One side of a robot's tilting wrist head turns in a fork on this part, and a separate drive shaft runs through its middle. Dimensions are along the tilt axis, outward from the wrist centre.

The head has its face at 51.5, a 50 mm locating bore, and six M4 threads on a 59 circle. In the fork are a shaft seal, 75 × 86 × 3, at 53.5 to 56.5, and a crossed-roller bearing, 70 × 86 × 8, at 57 to 65, fitted from outside.

The drive shaft is 20 mm and runs in two taper roller bearings 32004 X, with cups 42 outside and 12 wide. They are preloaded through their inner rings by a nut on the shaft, with their cups' backs 3 mm apart, at 59 and 62. The inner one takes 3.7 kN at the peak. A gear on the shaft turns with its inner face at 78, and nothing fixed may touch it. We build 1,000 robots a year.

Two sets of bearings share one axis here, one outside and one inside, so a single turned ring of C45 carries both. Its pilot, seal track and outer bearing seat are ground in one setting.

The outside steps from a 49.96 pilot to a 74.96 seal track, then to a 70.02 seat with the track's end as its shoulder. A 69.9 lead beyond the seat lets the bearing slide on.

Inside, a 41.98 bore from each end takes a cup with a light press. Between them stands a rib, 3 wide, of 36 bore. Both cups back onto it, so tightening the shaft's nut preloads the pair. The 3.7 kN shears the rib's root, π × 42 × 3 mm², with 9 MPa.

Six 4.5 mm holes take the M4 screws. The outer face is at 74, and the heads are sunk 2 mm, so they end at 76, 2 clear of the turning gear. Without the counterbores they would touch it.

The model, in CadQuery:

```python
"""Trunnion."""

import cadquery as cq

M4_CLEARANCE = 4.5
LEAD_IN = 0.5
SLIP = 0.04  # comes off every pilot
PRESS = 0.02  # interference of a bearing ring
CROSS_BEARING = (20, 42, 15)
J5_BEARING_Y = 57
WRIST_BEARING = (70, 86, 8)
J5_TRACK = 75
HUB_PCD = 59
HUB_PILOT = 50
HEAD_SIDE = 51.5

J5_BEARING_END = J5_BEARING_Y + WRIST_BEARING[2]
HUB_START, TRUNNION_END, TRUNNION_SINK = 47, 74, 2
CUP_W = 12  # of a 32004 X
CUP_BACKS = (HUB_START + CUP_W, TRUNNION_END - CUP_W)
HUB_NECK = WRIST_BEARING[0] - 0.1  # leads the bearing onto its seat

# radii
pilot = (HUB_PILOT - SLIP) / 2
track = (J5_TRACK - SLIP) / 2
seat = (WRIST_BEARING[0] + PRESS) / 2
neck = HUB_NECK / 2
cup = (CROSS_BEARING[1] - PRESS) / 2
shoulder = 36 / 2

outside = [
    (pilot - LEAD_IN, HUB_START),
    (pilot, HUB_START + LEAD_IN),
    (pilot, HEAD_SIDE),
    (track - LEAD_IN, HEAD_SIDE),
    (track, HEAD_SIDE + LEAD_IN),
    (track, J5_BEARING_Y - LEAD_IN),
    (track - LEAD_IN, J5_BEARING_Y),
    (seat, J5_BEARING_Y),
    (seat, J5_BEARING_END - LEAD_IN),
    (neck, J5_BEARING_END),
    (neck, TRUNNION_END - LEAD_IN),
    (neck - LEAD_IN, TRUNNION_END),
]
inside = [
    (cup + LEAD_IN, HUB_START),
    (cup, HUB_START + LEAD_IN),
    (cup, CUP_BACKS[0]),
    (shoulder + LEAD_IN, CUP_BACKS[0]),
    (shoulder, CUP_BACKS[0] + LEAD_IN),
    (shoulder, CUP_BACKS[1] - LEAD_IN),
    (shoulder + LEAD_IN, CUP_BACKS[1]),
    (cup, CUP_BACKS[1]),
    (cup, TRUNNION_END - LEAD_IN),
    (cup + LEAD_IN, TRUNNION_END),
]

trunnion = (
    cq.Workplane("XZ")
    .polyline(outside + inside[::-1])
    .close()
    .revolve(360, (0, 0), (0, 1))
)

# screw holes with sunk heads
trunnion = (
    trunnion.copyWorkplane(cq.Workplane("XY", origin=(0, 0, TRUNNION_END)))
    .polarArray(HUB_PCD / 2, 30, 360, 6)
    .cboreHole(M4_CLEARANCE, 8, TRUNNION_SINK)
)

result = trunnion
```
